The top of our cup tower's column needs a shelf to carry the cup dispenser, just over 3 kg with a full stack. The column is a rolled steel shell, 211 mm inside, with a wall of 1.5 mm. The shelf's upper face belongs at the shell's top edge, 284 mm above the worktop, and a curved sheet wall ends against its underside. This wall is 1.5 mm thick, its hollow face has a radius of 112 mm about a point at x = -60, y = 0 from the column's axis, and it parts the open bay, where the cups are caught, from the closed space for the motor and leads.

Seen from the column's axis, the dispenser needs:
- free fall for cups 90 mm across
- room for a 28 mm motor hanging at x = 70, y = 0
- a way for leads at (79, -34), where a grommet 16.4 mm across protrudes by 0.5 mm
- room for four M5 screw ends at radius 61, at 45, 135, 225 and 315°
- anchorage for three M4 studs at radius 86, at 60, 180 and 300°, each reaching 6 mm below the dispenser's plate

The tower is moved often and wiped daily. 300 a year.

The shelf also stiffens the thin shell, so it is welded in and made of steel: a disc of S235, laser cut and powder coated with the column.

At 210.8 mm it slips into the 211 mm shell with 0.1 mm all round, a good fit for the weld. It is 4 mm thick, so the M4 studs get nearly six turns of thread. The threads are in the shelf itself, so no nuts are needed underneath. But studs that reach 6 mm down come out 2 mm below the shelf, and the one at 180° would do so in the roof of the bay, where a hand wipes. The dispenser's designer is therefore asked to have that stud cut 2 mm shorter and deburred: it then reaches 4 mm below the plate and ends flush, still with the shelf's full thickness of thread.

The cups fall through a 100 mm hole. The motor gets 30 mm, which leaves a web of 5 mm between the two. The leads' hole is 24 mm and clears the grommet. Four 8 mm holes free the scroll screws' ends, so the dispenser's plate lies flat on the shelf. Two of them, at 45 and 315°, lie across the top of the curved wall, and each leaves a gap 8 mm wide and 4 mm high over it, through which water could get from the bay to the motor's side. Smaller holes would leave one too, as the screws themselves stand over the wall. So these two are filled flush with food-grade silicone from the bay once the dispenser is on, and filled afresh whenever it has been off. The model below shows the shelf alone, with both holes open.

The part in CadQuery (millimetres):

```python
"""Tower shelf. The column's axis is x = y = 0; z = 0 is the shelf's underside, 280 above the worktop, and its upper face is at z = 4."""

import cadquery as cq

STAND_R = 107
STAND_WALL = 1.5
TOWER_PLATE_T = 4
LEAD_WAY = 24
OUTLET_D = 100
PILLAR_R = 86
PILLAR_THREAD = 4
MODULE = 1
RING_TEETH = 104
SCROLL_TEETH = 18
PINION_TEETH = 36
SCROLL_AT, PINION_AT = (MODULE * (RING_TEETH + teeth) / 2 for teeth in (SCROLL_TEETH, PINION_TEETH))
DROP_MOTOR_D = 28
DROPPER_LEAD = (79, -34)

DISC_R = STAND_R - STAND_WALL - 0.1

# the scroll screws' holes at 45 and 315 degrees cross the curved wall, and are filled with silicone once the dispenser is on
result = (
    cq.Workplane("XY")
    .circle(DISC_R)
    .circle(OUTLET_D / 2)
    .pushPoints([(PINION_AT, 0)])
    .circle((DROP_MOTOR_D + 2) / 2)
    .pushPoints([DROPPER_LEAD])
    .circle(LEAD_WAY / 2)
    .polarArray(SCROLL_AT, 45, 360, 4)
    .circle(8 / 2)
    .polarArray(PILLAR_R, 60, 360, 3)
    .circle(PILLAR_THREAD / 2)
    .extrude(TOWER_PLATE_T)
)
```
